Two of these, one on each side, carry a small robot arm's gripper on its wrist joint; four a year in all.

Datum: z is the joint's axis, counted outward from the joint's middle; y points to the gripper.

- The gearbox between the cheeks has its side face at z = 14, and the cheek swings 60° each way beside it.
- Its shaft ends in a 7 mm square from z = 14.5 to 24. An M4 button screw (head 7.6 across, 2.2 high) and a washer, 9 × 0.8, hold the cheek on.
- The gripper's root offers a flat at z = 19, from y = 23.5 to 30.7. Tapping screws of 2.9 mm with 5.5 mm heads enter it at x = ±4.5, y = 27.1.

The joint's clutch slips at 1.7 N m, and one cheek may see all of it. The gripper must not rattle. Expect dust and knocks against rock.

The gripper's flat and the shaft's square set two levels: a 5 mm plate from z = 19 to 24, and an 18 mm boss that reaches back to 14.5. The boss stays 0.5 mm clear of the gearbox. Both are printed as one piece in PA12.

To keep the gripper from rattling, the socket is printed undersize and broached to 6.95 mm, a press fit on the 7 mm square. Behind a 0.4 mm lead-in, it grips over 9.1 mm of the square. With 1.7 N m on one cheek, its flanks see about 11 MPa at the corners, which PA12 bears.

The plate is 18 mm wide and ends at y = 30.7, level with the gripper's root. The gripper's load acts at its fingers, well beyond the two tapping screws, so they take it as a couple, 9 mm apart: at most 1.7 N m / 9 mm = 189 N each. Their heads are sunk 1.5 mm, and the 3.5 mm of plate left under each sees 189 N / (2.9 mm × 3.5 mm) = 19 MPa from its screw, which PA12 bears.

A raised ring, 14 mm across and 3 mm high, surrounds washer and screw head, which together are just as high. A rock that comes from the side meets the ring first. The ring's top edge is rounded by 1 mm.

CAD program (CadQuery, mm):

```python
"""Wrist cheek."""

import cadquery as cq

SHAFT_SQUARE = 7
SQUARE_FROM = 14.5
SHAFT_END = 24
SOCKET = SHAFT_SQUARE - 0.05  # broached, a press fit without play
LINK_IN = 19
LINK_OUT = SHAFT_END
LINK_BOSS = SQUARE_FROM
LINK_END_D = 20
KNOB_D, KNOB_H = 14, 3
PALM_ROOT = (23.5, 30.7)
CHEEK_SCREW = 4.5
CHEEK_SINK = 1.5
TAPPING_CLEAR = 3.2
TAPPING_HEAD = 6.2
WASHERS = {3: (7, 3.2, 0.5), 4: (9, 4.3, 0.8)}  # ISO 7089
SIDES = 1, -1


def boss(d, height, z):
    """A round boss on the shaft's axis, upwards from z."""
    return cq.Workplane("XY", origin=(0, 0, z)).circle(d / 2).extrude(height)


def shaft_socket(body, mouth, end):
    """Cuts the square socket for an output shaft, right through."""
    plane = cq.Workplane("XY", origin=(0, 0, mouth))
    square = plane.rect(SOCKET, SOCKET).extrude(end - mouth)
    lead_in = plane.rect(SOCKET + 0.8, SOCKET + 0.8).extrude(0.4, taper=45)
    return body.cut(square).cut(lead_in)


CHEEK_SCREWS = [(side * CHEEK_SCREW, sum(PALM_ROOT) / 2) for side in SIDES]

arm = (
    cq.Workplane("XY", origin=(0, 0, LINK_IN))
    .box(4 * CHEEK_SCREW, PALM_ROOT[1], LINK_OUT - LINK_IN, centered=(True, False, False))
    .edges("|Z")
    .fillet(2)
)
cheek = (
    boss(LINK_END_D, LINK_OUT - LINK_IN, LINK_IN)
    .union(arm)
    .union(boss(LINK_END_D - 2, LINK_IN - LINK_BOSS, LINK_BOSS))
    .union(boss(KNOB_D, KNOB_H, LINK_OUT))
    .edges(">Z")
    .fillet(1)
    .cut(boss(WASHERS[4][0] + 1.2, KNOB_H, LINK_OUT))
)
cheek = shaft_socket(cheek, LINK_BOSS, LINK_OUT)
cheek = (
    cheek.copyWorkplane(cq.Workplane("XY", origin=(0, 0, LINK_OUT)))
    .pushPoints(CHEEK_SCREWS)
    .cboreHole(TAPPING_CLEAR, TAPPING_HEAD, CHEEK_SINK, LINK_OUT)
)

result = cheek
```
